One half of a robot tool changer, bolted to the tool. Datum: tool face z 0, robot side positive; angles from top; r is radius; mm.

- Tool: 50 spigot; M8 at r60.5 every 72° from 0°; M6 at r45, ±35°, ±70°, ±110°, ±145°; 5 dowel r70, 0°.
- Locking pins, r61 at ±36°, ±106°, 180°: 9.98 necks, shoulders at z 11.5, M6 threads beyond. Each pulls up to 5.2 kN and pushes sideways with up to 2.9.
- Hub: 102 across, bears at z 17.5. Lock plate at z 21.65.
- Air nipples, r35 every 36° from 18°: 14.9 across, tips z 8.1; O-rings, 2 cord on 11.6, at z 13.9. Each feeds a G1/4 port, -1 to 6 bar.
- Contact tab, 180°: flat r73.5, x ±7; M3 z 10, 2.5 dowels z 3.4.
- Centre clear by 35.
- 400 yearly.

The dowel at radius 70 asks for a disc of 150 mm. I turn it from 6061-T6, then mill both faces and the rim, where the flats, ports and ducts lie, and anodise. At 21.5 mm thick it stays 0.15 short of the lock plate and leaves about 4 mm beside each G1/4 port.

A recess 4 mm deep takes the hub with 0.2 mm of room around it, so the disc bears on the hub's face and nowhere else.

Each nipple gets a 15 mm socket down to z 5, with a 20° lead-in that spares its O-ring. The 6 mm duct to the port lies at z 8.2, off the port's axis, so that its edge at 11.2 stays clear of the seal.

The pins seat 10 mm deep in 10 mm bores, which take their side load and leave the M6 threads only the pull. The M8 holes are counterbored from the robot side, so the tool can also be held by M6 screws on washers.

The part in FreeCAD (millimetres):

```python
"""Tool disc."""

import math
import FreeCAD as App
import Part
from FreeCAD import Vector

METRIC = {
    2: (0.4, 1.6),
    2.5: (0.45, 2.05),
    3: (0.5, 2.5),
    5: (0.8, 4.2),
    6: (1, 5),
    8: (1.25, 6.8),
}
PITCH, CORE = ({d: row[k] for d, row in METRIC.items()} for k in range(2))
POINT = math.tan(math.radians(31))  # rise of a 118 degree drill point
DISC_R, DISC_EDGE, MOUTH = 75, 0.4, 0.3  # ports and the holes in view are countersunk by MOUTH
TOOL_T = ROBOT_T = 21.5
BORE_R, CONE_END = 20, 10
RECESS_R, RECESS_DEPTH = 25, 4.7  # centring recess, 50 H7
FLAT_R, FOOT_R = 74.2, 73.5  # port flats, flat for the contact module
PORT_ANGLES = [18 + 36 * k for k in range(10)]
PORT_D = 13.16
PORT_CORE = 11.8
PORT_Z = 10.7
PORT_THREAD, PORT_DEPTH = 10, 12.5
DUCT_D, DUCT_Z = 6, 8.2  # radial drilling, clear of the nipple's seal
MOUNT_ANGLES = [72 * k for k in range(5)]
MOUNT_M = 8
PIN_R, PIN_ANGLES = 61, [36, 106, 180, -106, -36]  # uneven, so that the tool fits one way only
DOWEL_D, DOWEL_DEPTH = 5, 8
FOOT_M, FOOT_X, FOOT_Z, FOOT_THREAD = 3, 7, 10, 6  # screws of the module's tab
PEG_D = 2.5
PEG_HOLE = 3.5
PEG_Z = 3.4
TOOL_EDGE = 0.8
TOOL_MOUNT_R, TOOL_SINK_D, TOOL_SINK_DEPTH = 60.5, 12.5, 8  # tapped M8; or an M6 on its washer goes in from the mating side
GRID_R, GRID_ANGLES = 45, [s * a for s in (1, -1) for a in (35, 70, 110, 145)]
GRID_M, GRID_THREAD = 6, 10
TOOL_DOWEL_R = 70
SOCKET_D, SOCKET_FLOOR, SOCKET_LEAD, SOCKET_ANGLE = 15, 5, 1.5, 20  # lead-in to ISO 3601-2
HUB_T = 15
HUB_SUNK = 6
LIP_R = 51
LIP_PLAY = 0.2
NIPPLE_R = 35
PIN_M = 6
PIN_SUNK = 10
NECK_D = 10
BRACKET_T = 12
ROBOT_FACE = BRACKET_T + ROBOT_T
HUB_LEVEL = ROBOT_FACE - HUB_SUNK
STACK = 60
HUB_ROOM_DEPTH = TOOL_T - (STACK - HUB_LEVEL - HUB_T)  # the tool disc bears on the hub


def polar(r, angle):
    return r * math.sin(math.radians(angle)), r * math.cos(math.radians(angle))


def ring(r, angles, z=0):
    return [Vector(*polar(r, a), z) for a in angles]


def clocked(angle):
    return App.Placement(Vector(0, 0, 0), App.Rotation(Vector(0, 0, 1), -angle))


def radial(angle, r, z, x=0):
    """A place on the rim, with Z pointing outward."""
    return clocked(angle) * App.Placement(Vector(x, r, z), App.Rotation(Vector(1, 0, 0), -90))


def upright(points):
    return [App.Placement(p, App.Rotation()) for p in points]


def underside(points):
    return [App.Placement(p, App.Rotation(Vector(1, 0, 0), 180)) for p in points]


def cut_at(shape, places, *cutters):
    """The shape with all the cutters taken away at each place."""
    return shape.cut([c.transformed(p.toMatrix()) for p in places for c in cutters])


def turned(*points):
    """A round piece from its half section, as (radius, z)."""
    outline = [Vector(r, 0, z) for r, z in points]
    half = Part.Face(Part.makePolygon(outline + outline[:1]))
    return half.revolve(Vector(0, 0, 0), Vector(0, 0, 1), 360)


def hole(*steps):
    """A stepped hole down from z = 0, as (diameter, depth) from the mouth; it ends in the drill's point."""
    wall, top = [], 0
    for d, depth in steps:
        wall += [(d / 2, -top), (d / 2, -depth)]
        top = depth
    return turned((0, 0), *wall, (0, -top - POINT * steps[-1][0] / 2))


def seat(d, depth, lead, angle=45):
    """A flat-bottomed bore with a lead-in, which is lead long and stands at an angle to the axis."""
    return turned((0, 0), (d / 2 + lead * math.tan(math.radians(angle)), 0), (d / 2, -lead), (d / 2, -depth), (0, -depth))


def countersink(d):
    return Part.makeCone(d / 2, d / 2 + MOUTH, MOUTH, Vector(0, 0, -MOUTH))


def drill_depth(m, thread):
    return round(thread + 2 * PITCH[m], 1)


def tapped(m, thread):
    return hole((m, thread), (CORE[m], drill_depth(m, thread)))


def disc_profile(thickness, room_r, room_depth, edge):
    """Half section of a disc from its outer face (z = 0), with the room for the hub in its mating face."""
    floor, e = thickness - room_depth, DISC_EDGE
    return [(RECESS_R + e, 0), (DISC_R - edge, 0), (DISC_R, edge), (DISC_R, thickness - e), (DISC_R - e, thickness),
            (room_r + e, thickness), (room_r, thickness - e), (room_r, floor), (BORE_R + e, floor), (BORE_R, floor - e),
            (BORE_R, CONE_END), (RECESS_R, RECESS_DEPTH), (RECESS_R, e)]


def disc(thickness, room_r, room_depth, edge=DISC_EDGE):
    """The disc with its bore, centring recess, room for the hub, flats, ten ports and the holes for the contact module."""
    blank = turned(*disc_profile(thickness, room_r, room_depth, edge))
    flats = [radial(a, FLAT_R, thickness / 2) for a in PORT_ANGLES] + [radial(180, FOOT_R, thickness / 2)]
    blank = cut_at(blank, flats, Part.makeBox(32, 2 * thickness, 3, Vector(-16, -thickness, 0)))
    ports = [radial(a, FLAT_R, PORT_Z) for a in PORT_ANGLES]
    blank = cut_at(blank, ports, hole((PORT_D, PORT_THREAD), (PORT_CORE, PORT_DEPTH)))
    blank = cut_at(blank, ports, countersink(PORT_D))
    ducts = [radial(a, FLAT_R, DUCT_Z) for a in PORT_ANGLES]
    blank = cut_at(blank, ducts, hole((DUCT_D, FLAT_R - NIPPLE_R - 1)))
    screws = [radial(180, FOOT_R, FOOT_Z, s * FOOT_X) for s in (-1, 1)]
    blank = cut_at(blank, screws, tapped(FOOT_M, FOOT_THREAD))
    pegs = [radial(180, FOOT_R, PEG_Z, s * FOOT_X) for s in (-1, 1)]
    return cut_at(blank, pegs, hole((PEG_D, PEG_HOLE)))


def tool_face_holes():
    return [(MOUNT_M, ring(TOOL_MOUNT_R, MOUNT_ANGLES)), (GRID_M, ring(GRID_R, GRID_ANGLES)), (PIN_M, ring(PIN_R, PIN_ANGLES)), (DOWEL_D, ring(TOOL_DOWEL_R, [0]))]


floor = TOOL_T - HUB_ROOM_DEPTH
tool = disc(TOOL_T, LIP_R + LIP_PLAY, HUB_ROOM_DEPTH, TOOL_EDGE)

# sockets for the nipples
tool = cut_at(tool, upright(ring(NIPPLE_R, PORT_ANGLES, floor)),
              seat(SOCKET_D, floor - SOCKET_FLOOR, SOCKET_LEAD, SOCKET_ANGLE))

# locking pins
tool = cut_at(tool, upright(ring(PIN_R, PIN_ANGLES, TOOL_T)),
              seat(NECK_D, PIN_SUNK, DISC_EDGE),
              Part.makeCylinder(PIN_M / 2, TOOL_T, Vector(0, 0, -TOOL_T)))

# the tool is bolted here
tool = cut_at(tool, upright(ring(TOOL_MOUNT_R, MOUNT_ANGLES, TOOL_T)),
              Part.makeCylinder(TOOL_SINK_D / 2, TOOL_SINK_DEPTH, Vector(0, 0, -TOOL_SINK_DEPTH)),
              Part.makeCylinder(MOUNT_M / 2, TOOL_T, Vector(0, 0, -TOOL_T)))

tool = cut_at(tool, underside(ring(GRID_R, GRID_ANGLES)), tapped(GRID_M, GRID_THREAD))
tool = cut_at(tool, underside(ring(TOOL_DOWEL_R, [0])), hole((DOWEL_D, DOWEL_DEPTH)))
for d, places in tool_face_holes():
    tool = cut_at(tool, underside(places), countersink(d))

result = tool
Part.show(result)
```
